A 44 mm motor that spins a spray disc loses 39 W through its lower face, and this part must hand that heat to the spray liquid, up to 10 L/min. Take the motor's face as z = 0. The motor has an 8 mm shaft and four M3 threads on a 19 mm circle: two opposite ones clamp this part alone, and the other two take the base with it. A plastic housing comes down round it to z = -8, 56 mm outside and 51 in its bore, with two opposed M3 screws at z = -4, in line with the first two threads. From below, a plastic base closes the liquid's channel at z = -26. Its round inner wall, 30 mm outside, reaches up to z = -4, and its floor seals on a 41 x 2 mm O-ring. Liquid enters from the side through an M10 x 1 stem at z = -17, a quarter turn from the side screws. The liquid is pesticide; aim for a rise under 20 K. 2,000 a year.

Heat should cross as little metal as possible, so the motor stands directly on this part, with 8 mm of aluminium between its face and the channel. The middle is recessed to 4 mm for the base's inner wall. Below that the part is a ring. Its 40 mm bore and the base's 30 mm wall leave a channel 5 mm wide and 18 high. The feed splits two ways round it, at about 0.9 m/s at full flow. I expect 2 to 3 W/K, so 39 W would warm it by 13 to 20 K; that needs a test.

All of it is round, so it is turned from 6061-T6 bar and anodised against the chemicals. The 50.4 mm spigot centres it in the housing and has blind M3 threads for the side screws. Three shallow grooves outside add some surface to the air.

The O-ring's recess is 1.55 mm deep, which squeezes the 2 mm cord by 0.45. The channel's inner joint is sealed by a 1 mm bead of fluorosilicone sealant, laid round the top of the base's wall before the base is screwed on. That wall has 0.1 mm of play in the recess, and without the bead liquid could creep over it to the shaft and the screws. The bead needs a day to cure before the first filling, and a new one each time the base comes off. The wall at the feed is 8 mm thick, and 6.5 mm where the grooves cross it, enough for the M10 x 1 thread. That thread is parallel, and no washer can seal on the round, grooved wall, so the stem goes in with PTFE tape. That is enough here, as the liquid leaves through open spouts in the base and stands at only some 0.1 bar. The thread's first turn stays bare, so that no shred of tape gets into the channel.

CAD program (CadQuery, mm):

```python
"""Nozzle cooler."""

import cadquery as cq

NOZZLE_D = 56
NOZZLE_SEAT = -254
NOZZLE_RIM = -262
NOZZLE_SCREW_Z = -258
FEED_Z = -271
FEED_D = 10
COOLER_FOOT, COOLER_ROOF, COOLER_SPIGOT, COOLER_GROOVES, GROOVE_W, GROOVE_DEPTH, SHAFT_HOLE = -280, 4, 50.4, (-265, -270, -275), 2, 1.5, 9
GALLERY = (30, 40)
GLAND_D = 46
GLAND_DEPTH = 1.55
NOZZLE_MOTOR_SCREWS = [(0, -9.5), (0, 9.5)]
BASE_SCREWS = [(-9.5, 0), (9.5, 0)]

FEED_MOUTH, WEB_Z = (NOZZLE_D / 2, 0, FEED_Z), NOZZLE_SEAT - COOLER_ROOF  # the feed's stem goes in with PTFE tape
COOLER_BORE = [(GLAND_D / 2, COOLER_FOOT), (GLAND_D / 2, COOLER_FOOT + GLAND_DEPTH), (GALLERY[1] / 2, COOLER_FOOT + GLAND_DEPTH), (GALLERY[1] / 2, NOZZLE_RIM),
               (GALLERY[0] / 2 + 0.6, NOZZLE_RIM), (GALLERY[0] / 2 + 0.1, NOZZLE_RIM + 0.5), (GALLERY[0] / 2 + 0.1, WEB_Z)]  # a bead of sealant closes the recess round the base's wall


def make_nozzle_cooler():
    """A ribbed ring under the housing's rim: the motor's seat, with heat paste, and the outer wall of the gallery, which an O-ring seals against the base. The motor's face is at z = -254."""
    r, spigot = NOZZLE_D / 2, COOLER_SPIGOT / 2
    cooler = (
        cq.Workplane("XZ")
        .polyline([*COOLER_BORE, (SHAFT_HOLE / 2, WEB_Z), (SHAFT_HOLE / 2, NOZZLE_SEAT), (spigot - 0.5, NOZZLE_SEAT), (spigot, NOZZLE_SEAT - 0.5), (spigot, NOZZLE_RIM), (r, NOZZLE_RIM), (r, COOLER_FOOT)])
        .close()
        .revolve(360, (0, 0, 0), (0, 1, 0))
    )
    for z in COOLER_GROOVES:
        cooler = cooler.cut(cq.Workplane("XY", origin=(0, 0, z)).circle(r + 1).circle(r - GROOVE_DEPTH).extrude(-GROOVE_W))

    screw_holes = (
        cq.Workplane("XY", origin=(0, 0, NOZZLE_SEAT))
        .pushPoints(NOZZLE_MOTOR_SCREWS + BASE_SCREWS)
        .circle(3.4 / 2)
        .extrude(-(COOLER_ROOF + 2))
    )
    cooler = cooler.cut(screw_holes)

    for side in (1, -1):
        mouth = cq.Workplane("XZ", origin=(0, side * spigot, NOZZLE_SCREW_Z))
        cooler = cooler.cut(mouth.circle(3 / 2).extrude(side * 6.5))
        cooler = cooler.cut(mouth.circle(2.5 / 2).extrude(side * 7.5))

    return cooler.cut(cq.Workplane("YZ", origin=FEED_MOUTH).circle(FEED_D / 2).extrude(-10))


result = make_nozzle_cooler()
```
